In a motor's holding brake this plate is pushed by springs onto a lined disc and pulled off by a magnet. The shaft axis is the datum.
- Magnet: an inner pole from 14 to 25 mm radius and an outer one from 38 to 48 mm. The gap is 0.25 mm.
- Nine springs, 7 mm across, press at 43 mm radius with 420 N in all.
- The lining touches the other face from 32 to 39 mm radius.
- Three fixed posts, 7 mm across, stand at 43 mm radius, 120° apart. The plate slides along them, and they take its torque of 5.3 N m.
- A 24.8 mm shaft passes through. Leads run round the brake beyond 53 mm radius.

The yearly need is 4,000.

A 0.25 mm gap only works if the plate is flat, and the magnet only pulls on soft steel. So this is S235, laser-cut from 6 mm plate and ground flat on both faces to 5.8 mm.

The thickness carries the flux from the inner pole to the outer: 2π × 25 × 5.8 = 911 mm² at the inner pole's edge. The plate is 97 mm across, which covers both poles and the springs, and its 28 mm bore clears the shaft by 1.6.

Three notches, 7.3 mm wide, slide on the posts with 0.15 mm of play a side. They are open to the rim, because closed holes would leave a strip of only 1.85 mm there. The torque puts 5.3 N m / 43 mm = 123 N on the posts, a light load even if one takes it all.

The model, in FreeCAD:

```python
"""Brake armature."""

import FreeCAD as App
import Part
from FreeCAD import Vector

BRAKE_D = 97
BRAKE_BORE = 28
BRAKE_R = 43
BRAKE_SCREW_ANGLES = [15, 135, 255]
ARMATURE_T = 5.8
SPACER_D = 7
SPACER_PLAY = 0.3

armature = Part.makeCylinder(BRAKE_D / 2, ARMATURE_T)
armature = armature.cut(Part.makeCylinder(BRAKE_BORE / 2, ARMATURE_T))
# the seam of the rim falls in the first slot, so the rim stays whole between slots
armature.rotate(Vector(0, 0, 0), Vector(0, 0, 1), BRAKE_SCREW_ANGLES[0])

# it slides on the spacers, which take its torque
r = (SPACER_D + SPACER_PLAY) / 2
x_out = BRAKE_R + SPACER_D  # beyond the rim: the slots are open
slot_wire = Part.Wire([
    Part.Arc(Vector(BRAKE_R, r, 0), Vector(BRAKE_R - r, 0, 0), Vector(BRAKE_R, -r, 0)).toShape(),
    Part.LineSegment(Vector(BRAKE_R, -r, 0), Vector(x_out, -r, 0)).toShape(),
    Part.LineSegment(Vector(x_out, -r, 0), Vector(x_out, r, 0)).toShape(),
    Part.LineSegment(Vector(x_out, r, 0), Vector(BRAKE_R, r, 0)).toShape(),
])
slot = Part.Face(slot_wire).extrude(Vector(0, 0, ARMATURE_T))
for angle in BRAKE_SCREW_ANGLES:
    armature = armature.cut(slot.rotated(Vector(0, 0, 0), Vector(0, 0, 1), angle))

result = armature.removeSplitter()
Part.show(result)
```
